On a bait boat's aft deck a tray of bait tips over the stern about a 6 mm cross pin. This part carries the pin. From the point on the deck under the middle of the pin: the pin's axis is 9.5 mm up; the tray's two lugs run on it from 24.7 to 27.7 mm each side; retaining clips sit from 30.3 mm outward. One end of the pin has a flat 2.2 mm from its axis, by which it must be kept from turning. The deck has pilot holes for 2.9 mm screws 8 mm aft and 14 mm forward, 19 mm each side. Two 8 mm rubber buffers, 2.5 mm thick, need a seat 1.5 mm above the deck, 15 mm aft and 12 mm each side; a tipped tray presses on them with 50 N and lifts the pin with 40 N. Two springs bear down about 18 mm forward. Wet, outdoors, 2,000 a year.

One strip of sheet can be base, buffer seat and both pin supports, so I cut it by laser from 1.5 mm stainless 304 and bend up two ears. There is no weld to rust.

The ears measure 60 mm over their outsides, which leaves 0.8 mm beside each lug. Each ear carries 20 N on (14 - 6.3) x 1.5 = 11.6 mm², under 2 MPa. Bending asks more: the screws stand 29.25 - 19 = 10.25 mm inboard of the ear's middle, so the lift puts 20 x 10.25 = 205 N mm on the sheet. Even if only the ear's 14 mm width bears it, the section is 14 x 1.5² / 6 = 5.25 mm³ and the stress 39 MPa, where 304 yields at about 200 MPa. So strength does not set the thickness; the height of the buffers' seat does.

The base reaches 20 mm aft to carry the whole of each buffer and 22 mm forward so that the spring legs press on steel and not on the deck. It is 52 mm wide, which keeps it clear of the bends. The pin holes are 6.3 mm. The starboard one has a flat 2.4 mm from the axis, which keys the pin with 0.2 mm to spare.

The part in build123d (millimetres):

```python
"""Tipper bracket."""

from build123d import *

CLEAR_D = 3.2
TIP_X = 38
TIP_RISE = 8
TIP_PIN_D = 6
BRACKET_T, BRACKET_W, BRACKET_X, BRACKET_L, BRACKET_SCREWS = 1.5, 60, TIP_X - 20, 42, [(TIP_X + x, y) for x in (-8, 14) for y in (-19, 19)]
BASE_W, EAR_W, EAR_HOLE = 52, 14, TIP_PIN_D + 0.3
EAR_FLAT = 2.4


def oblong(x, length, width, radius, z, grow=0, y=0):
    """A rectangle with round corners at height z, grown all round."""
    with BuildSketch(Plane.XY.offset(z)) as face:
        with Locations((x, y)):
            RectangleRounded(length + 2 * grow, width + 2 * grow, radius + grow)
    return face.sketch


t, half, pin = BRACKET_T, BRACKET_W / 2, BRACKET_T + TIP_RISE
with BuildPart() as bracket:
    with BuildSketch(Plane.YZ) as section:
        Polygon((-half, pin + EAR_W), (-half, 0), (half, 0), (half, pin + EAR_W), (half - t, pin + EAR_W), (half - t, t), (t - half, t), (t - half, pin + EAR_W), align=None)
        fillet([v for v in section.vertices() if v.Y < 0.1], 2 * t)
        fillet([v for v in section.vertices() if abs(v.Y - t) < 0.01 and abs(abs(v.X) - half + t) < 0.01], t)
    extrude(amount=EAR_W / 2, both=True)
    with BuildSketch(Plane.XZ):
        SlotCenterToCenter(2 * pin, EAR_W, rotation=90)
        with Locations((0, pin)):
            Circle(EAR_HOLE / 2, mode=Mode.SUBTRACT)
    extrude(amount=half + 1, both=True, mode=Mode.INTERSECT)
    with Locations((EAR_FLAT, -half, pin)):
        Box(2, t, TIP_PIN_D, align=(Align.MIN, Align.MIN, Align.CENTER))
    extrude(oblong(BRACKET_X + BRACKET_L / 2 - TIP_X, BRACKET_L, BASE_W, 3, 0), t)
    with Locations(*((x - TIP_X, y) for x, y in BRACKET_SCREWS)):
        Hole(CLEAR_D / 2)

result = bracket.part
```
